In a pool robot a filter cage hangs in a suction bay. This part carries the cage and closes the bay over it. x is from the centre, y back from the wheel axle, heights from the bay's rim.

The rim's half outline is 103, 1.5; 111, 116; 94, 142, with a 2.5 wall. Behind y 117 the bay's wall rises past the rim, leaning outward 1°, with slots up to 27 within x ±60.5. The cage's top is level with the rim, and its half outline there is 96, 7; 102, 112; 89, 129; its 2.9 mm screws, in bosses 6.5 across, are at ±98.5, 32 and ±102.5, 100.

The hood above has screw bosses at ±54, 69, 61 and ±54, 108, 63, leaning back 10°, and a finger notch, 96 wide, behind y 154. No water may be sucked in through that notch. Air must escape upward when the robot sinks, past a loose flap with 2.4 mm holes at x ±42, but no dirt.

Suction reaches 3 kPa, and lifting the full basket takes 60 N. Yearly number: 30,000.

I let the suction do the sealing. A 3 mm flange lies on the bay's rim, and 3 kPa on some 0.028 m² presses it down with up to 85 N. A ribbed lip, 5 deep, enters the bay with 0.25 of play. It is cut right through, 8 wide, beside all four cage screws; the flange above still lies on the rim there. Round room for the screws' bosses, 8.5 across, would thin the lip at the rear ones to 0.4 at its root and 0.1 at its foot, which ABS will not fill, and would break through it at the front ones in feather edges.

Behind, where there is no rim to lie on, an apron follows the bay's wall up to 32.5, past the slots' ends, and is wider than the slots on both sides. A wall and two cheeks shut the finger notch off from the suction.

The middle rises into a canopy, 136 x 68 at its top, which adds room for leaves and puts the vent at the highest point. Six openings, about 21 x 22, take a mesh that is welded on, and two pegs hold the flap.

Four hollow towers meet the hood's bosses; their screws go in from below. It is moulded in ABS, which is stiff enough and welds to the mesh.

The part in CadQuery (millimetres):

```python
"""Filter bracket. It is the lid of the suction room: it lies on the bay's rim, and behind, where the bay rises past it, its lip and apron follow the wall.

Heights count from the ground here: the bay's rim is at z 146. The dome is the hood; the hump is the robot's upper body, from which the dome is cut."""

import math
import cadquery as cq

LEFT, RIGHT = 1, -1
SIDES = LEFT, RIGHT
WALL, THIN, DRAFT, LEAST_DRAFT = 3, 2.5, 0.7, 0.55
GAP = 0.4  # between the lip and the cage
LAP = 0.25
SMALL, LARGE = 2.9, 3.5  # thread-forming screws
CLEAR = {SMALL: 3.3, LARGE: 3.9}
BOSS = {SMALL: 6.5, LARGE: 7.5}
HUMP_Y = 150
HUMP = [
    (8, 0, -12, 218, 338, 118, 8, 1.4, 0.12),
    (22, 0, -12, 214, 353, 122, 8, 1.4, 0.12),
    (38, 0, -12, 208, 364, 125, 8, 1.4, 0.12),
    (61, 0, -12, 198, 370, 128, 8, 1.42, 0.12),
    (92, 0, -12, 180, 361, 128.5, 8, 1.62, 0.12),
    (119, 0, -12, 162, 338, 127.5, 10, 1.9, 0.11),
    (138, 0, -12, 153, 318, 124, 14, 2.1, 0.09),
    (150, 0, -5, 150, 300, 120, 13, 2.25, 0.11),
    (164, 0.055, 0, 150, 276, 114, 4.8, 2.35, 0.1),
    (175, 0.09, 0, 150, 258, 108.5, 3.05, 2.4, 0.04),
    (184, 0.11, -6, 150, 246, 104, 2.55, 2.45, 0),
    (192, 0.115, -17, 148, 240, 99.5, 2.45, 2.5, 0),
    (199, 0.115, -22, 145, 238, 96, 2.42, 2.6, 0),
    (206, 0.115, -20, 141, 235, 93.5, 2.36, 2.8, 0),
    (214, 0.115, -12, 135, 227, 90, 2.3, 3, 0),
    (222, 0.115, 1, 126, 210, 85, 2.25, 3.2, 0),
    (229, 0.115, 17, 114, 186, 76, 2.2, 3.1, 0),
    (234, 0.115, 33, 102, 161, 62, 2.2, 2.7, 0),
    (237.5, 0.115, 52, 94, 134, 40, 2.1, 2.2, 0),
    (239.3, 0.115, 82, 90, 98, 8, 2, 2, 0),
]
UPPER_ROWS = (6.4, 19)
SECTIONS = 42
SEAM_Y, SEAM_Z, SEAM_LEAN = 151, 200, 35  # the plane between the dome and the covers behind it
DOME_PULL = 10
FINGER_HALF = 48
DOME_POSTS, DOME_TOWER = [(54, 68, 8), (54, 106, 16)], 10.5  # x, y and height over the canopy
RIM_Z = 146
BAY = [(103, 1.5), (111, 116), (94, 142)]
BAY_DRAFT = 1
CAGE = [(96, 7), (102, 112), (89, 129)]
CAGE_BOSSES = [(98.5, 32), (102.5, 100)]
BAR = 5
MESH = 0.3
CANOPY_HALF, CANOPY_FRONT, CANOPY_REAR, CANOPY_Z, VENT_HALF = 68, 54, 122, 202, 37
VENT_PEG = 2.6
VENT_PEG_X = 42
GRIP_HALF, GRIP_Y, APRON_HALF, APRON_TOP = FINGER_HALF + 4, BAY[2][1] - THIN - LAP, 65, 178.5
FLANGE_STEP, FLANGE_LIP, FLANGE_RIB_PITCH = (110.7, 112), 5, 22


def sin(angle):
    return math.sin(math.radians(angle))


def cos(angle):
    return math.cos(math.radians(angle))


def tan(angle):
    return math.tan(math.radians(angle))


def polar(radius, angle):
    return radius * cos(angle), radius * sin(angle)


def steps(start, end, count):
    return [start + (end - start) * k / count for k in range(count + 1)]


def row_at(rows, u):
    """A row between the rows of a table, on a fair curve through them that never overshoots; u counts rows."""
    k = min(max(int(u), 0), len(rows) - 2)
    t, row = u - k, []
    for column in zip(*rows):
        rises = [column[i + 1] - column[i] for i in (max(k - 1, 0), k, min(k + 1, len(rows) - 2))]
        p, q = (2 * a * b / (a + b) if a * b > 0 else 0 for a, b in zip(rises, rises[1:]))
        row.append(column[k] + t * p + t * t * (3 * rises[1] - 2 * p - q) + t ** 3 * (p + q - 2 * rises[1]))
    return row


def oval(angle, fullness):
    """A point on the quarter of a unit oval: 2 is a circle, 8 nearly a square."""
    reach = (abs(sin(angle)) ** fullness + abs(cos(angle)) ** fullness) ** (-1 / fullness)
    return polar(reach, angle)


def spread(points, count):
    """Points at even steps along a line of many."""
    run = [0]
    for a, b in zip(points, points[1:]):
        run.append(run[-1] + math.dist(a, b))
    result = []
    for s in steps(0, run[-1], count):
        i = max(k for k in range(len(points) - 1) if run[k] <= s)
        a, b = cq.Vector(*points[i]), cq.Vector(*points[i + 1])
        result.append(a + (b - a) * ((s - run[i]) / (run[i + 1] - run[i])))
    return result


def inset(net, depth):
    """A net of points, moved square to its surface."""
    def along(line, k):
        if 0 < k < len(line) - 1:
            return (line[k + 1] - line[k]).normalized() + (line[k] - line[k - 1]).normalized()
        return line[1] - line[0] if k == 0 else line[-1] - line[-2]

    columns = list(zip(*net))
    return [[p - along(line, j).cross(along(columns[j], i)).normalized() * depth for j, p in enumerate(line)] for i, line in enumerate(net)]


def flipped(point):
    return cq.Vector(-point.x, point.y, point.z)


def beyond(plane, gap=0.0):
    """All that lies on the side to which a plane points."""
    return cq.Workplane(plane).workplane(offset=gap).box(1400, 1400, 700, centered=(True, True, False))


def post(d, z0, z1, at, draft=DRAFT):
    """A drafted boss or bore: d across at z0, narrower toward z1."""
    ends = [d / 2, d / 2 - abs(z1 - z0) * tan(draft)][:: 1 if z1 > z0 else -1]
    return cq.Workplane(obj=cq.Solid.makeCone(*ends, abs(z1 - z0), cq.Vector(*at, min(z0, z1))))


def pad(points, z0, z1, draft=DRAFT, radius=0):
    """A drafted extrusion of an outline: true to it at z0, narrower toward z1."""
    outline = cq.Sketch().polygon([*points, points[0]])
    if radius:
        outline = outline.vertices().fillet(radius)
    solid = cq.Workplane("XY").placeSketch(outline).extrude(abs(z1 - z0), taper=draft)
    return (solid if z1 > z0 else solid.mirror("XY")).translate((0, 0, z0))


def shrunk(points, by):
    """The corners of an anticlockwise outline whose sides are moved inward."""
    corners = [cq.Vector(*p) for p in points]
    inward = [cq.Vector(0, 0, 1).cross(b - a).normalized() for a, b in zip(corners, corners[1:] + corners[:1])]
    result = []
    for k, p in enumerate(corners):
        a, b = inward[k - 1], inward[k]
        area = a.x * b.y - a.y * b.x
        result.append((p.x + by * (b.y - a.y) / area, p.y + by * (a.x - b.x) / area))
    return result


def whole(half):
    """A symmetric outline from its left half."""
    return [*half, *((-x, y) for x, y in half[::-1])]


def pairs(half):
    return [(side * x, *rest) for x, *rest in half for side in SIDES]


def panel(x0, x1, y0, y1):
    return [(x0, y0), (x1, y0), (x1, y1), (x0, y1)]


def hump_outline(u):
    """The left half of one outline of the hump, from front to rear."""
    z, slope, front, widest, rear, half, n_front, n_rear, taper = row_at(HUMP, u)
    plan = [(half * s * (1 - taper * c * c), widest - (widest - front) * c) for c, s in (oval(a, n_front) for a in range(91))]
    plan += [(half * c, widest + (rear - widest) * s) for c, s in (oval(a, n_rear) for a in range(1, 91))]
    return spread([(x, y, z + slope * (y - HUMP_Y)) for x, y in plan], 36)


def hump(depth, rows):
    """The hump between two of its rows, this far under the skin."""
    levels = steps(*rows, SECTIONS)
    net = [[flipped(line[1]), *line, flipped(line[-2])] for line in map(hump_outline, levels)]
    net = [line[1:-1] for line in inset(net, depth)]
    for end in (0, -1):
        slope = row_at(HUMP, levels[end])[1]
        level = sum(p.z - slope * p.y for p in net[end]) / len(net[end])
        net[end] = [cq.Vector(p.x, p.y, level + slope * p.y) for p in net[end]]
    wires = []
    for line in net:
        tangents = [cq.Vector(line[1].x, 0, 0), cq.Vector(-line[-2].x, 0, 0)]
        half = cq.Edge.makeSpline(line, tangents=tangents, parameters=list(range(len(line))), scale=False)
        wires.append(cq.Wire.assembleEdges([half, half.mirror("YZ")]))
    return cq.Solid.makeLoft(wires)


CANOPY = cq.Plane(origin=(0, CANOPY_FRONT, CANOPY_Z), xDir=(1, 0, 0), normal=(0, sin(DOME_PULL), cos(DOME_PULL)))
VENT_Y = CANOPY_FRONT + 9, CANOPY_REAR - 9
VENT_SEATS = [CANOPY.toWorldCoords((side * VENT_PEG_X, (sum(VENT_Y) / 2 - CANOPY_FRONT) / cos(DOME_PULL), MESH)) for side in SIDES]


def canopy(depth, foot=RIM_Z):
    outline = panel(depth - CANOPY_HALF, CANOPY_HALF - depth, CANOPY_FRONT + depth, CANOPY_REAR - depth)
    return pad(outline, CANOPY_Z + 2, foot, -2, radius=8 - depth).cut(beyond(CANOPY, -depth))


def grip_cheek():
    """Its edge follows the bay's wall, then the seam."""
    seam_y = SEAM_Y - 0.7
    knee, far = (GRIP_Y + 0.4, SEAM_Z - (seam_y - GRIP_Y - 0.4) / tan(SEAM_LEAN)), (seam_y + (240 - SEAM_Z) * tan(SEAM_LEAN), 240)
    side = (
        cq.Workplane("YZ")
        .polyline([(GRIP_Y - 2, RIM_Z + WALL), (GRIP_Y, RIM_Z + WALL), knee, far, (GRIP_Y - 2, 240)])
        .close()
        .extrude(70)
    )
    return side.intersect(pad(panel(FINGER_HALF - 0.6, FINGER_HALF + 2.8, 120, 200), RIM_Z + WALL, 240, LEAST_DRAFT))


BAY_BACK = cq.Plane(origin=(0, GRIP_Y, RIM_Z), xDir=(1, 0, 0), normal=(0, cos(BAY_DRAFT), -sin(BAY_DRAFT)))  # just clear of the bay's rear wall

mouth = shrunk(whole(BAY), THIN + LAP)
(x0, y0), (x1, y1) = mouth[:2]
flange = [BAY[0], FLANGE_STEP, (x0 + (x1 - x0) * (FLANGE_STEP[1] - y0) / (y1 - y0), FLANGE_STEP[1]), *mouth[1:3]]
bracket = pad(whole(flange), RIM_Z, RIM_Z + WALL, 0, radius=1).union(canopy(0))

stay = pad(panel(GRIP_HALF - 9, GRIP_HALF - 6.8, CANOPY_REAR - 4, GRIP_Y - 1), RIM_Z + WALL, 186, LEAST_DRAFT)
bracket = bracket.union(stay).union(stay.mirror("YZ"))  # stays of the wall behind it

for post_x, post_y, lift in pairs(DOME_POSTS):  # hollow towers under the dome's bosses
    seat = CANOPY.toWorldCoords((post_x, post_y - CANOPY_FRONT, lift))
    x, y, z = (seat + cq.Vector(0, -1.6, 2)).toTuple()
    hole = CANOPY.toWorldCoords((post_x, post_y - CANOPY_FRONT, lift - WALL / 2))
    bracket = (
        bracket
        .union(post(DOME_TOWER + 2 * THIN, z, 185, (x, y), -DRAFT).cut(beyond(CANOPY, lift)))
        .cut(post(DOME_TOWER, z, 185, (x, y), -DRAFT).cut(beyond(CANOPY, lift - WALL)))
        .cut(cq.Workplane("XY", origin=hole.toTuple()).circle((CLEAR[SMALL] + 0.5) / 2).extrude(3, both=True))
    )
bracket = bracket.cut(canopy(WALL, RIM_Z - 1))

# a wall and two cheeks shut the finger notch off from the suction; air leaves over their top
cheek = grip_cheek()
grip = (
    pad(panel(-GRIP_HALF, GRIP_HALF, GRIP_Y - 3.6, GRIP_Y - 0.2), RIM_Z + WALL, 240, LEAST_DRAFT)
    .union(cheek)
    .union(cheek.mirror("YZ"))
)
grip_top = grip.intersect(hump(WALL + 1.2, UPPER_ROWS)).intersect(beyond("XY", 200))
bracket = bracket.union(grip.cut(beyond("XY", 200)).union(grip_top))

apron = pad(panel(-APRON_HALF, APRON_HALF, GRIP_Y - THIN, GRIP_Y + 2), RIM_Z, APRON_TOP, LEAST_DRAFT)
bracket = bracket.union(apron.cut(beyond(BAY_BACK)))  # over the slots' upper ends

for seat in VENT_SEATS:
    peg = cq.Workplane("XY", origin=seat.toTuple()).workplane(offset=-1.5).circle(VENT_PEG / 2).extrude(1.5 + 2.4)
    bracket = bracket.union(peg)

# the openings between bars
pitch_x, pitch_y = (2 * VENT_HALF + BAR) / 3, (VENT_Y[1] - VENT_Y[0] + BAR) / 2
bracket = bracket.cut(
    cq.Workplane("XY", origin=(0, sum(VENT_Y) / 2, CANOPY_Z + 2))
    .rarray(pitch_x, pitch_y, 3, 2)
    .rect(pitch_x - BAR, pitch_y - BAR)
    .extrude(-20)
)
bracket = bracket.cut(
    cq.Workplane("XY", origin=(0, 0, RIM_Z))
    .pushPoints(pairs(CAGE_BOSSES))
    .circle(CLEAR[SMALL] / 2)
    .extrude(WALL)
)

# a ribbed lip enters the bay
foot = RIM_Z - FLANGE_LIP
lip = pad(mouth, RIM_Z, foot, 2, radius=2.3)
pockets = pad(shrunk(mouth, 1.8), RIM_Z, foot, -DRAFT, radius=0.5)
for y in range(21, 115, FLANGE_RIB_PITCH):
    pockets = pockets.cut(pad(panel(-120, 120, y - 0.9, y + 0.9), RIM_Z, foot))
for x, in pairs([((k + 0.5) * FLANGE_RIB_PITCH,) for k in range(4)]):
    pockets = pockets.cut(pad(panel(x - 0.9, x + 0.9, 120, 145), RIM_Z, foot))
lip = lip.cut(pockets).cut(pad(shrunk(whole(CAGE), -GAP), RIM_Z, foot, -DRAFT, radius=5))
half = BOSS[SMALL] / 2 + 0.75  # the lip is cut right through beside the cage screws: round room for their bosses would leave it too thin to fill
for _, y in CAGE_BOSSES:
    lip = lip.cut(pad(panel(-120, 120, y - half, y + half), RIM_Z, foot, -DRAFT))

result = bracket.union(lip)
```
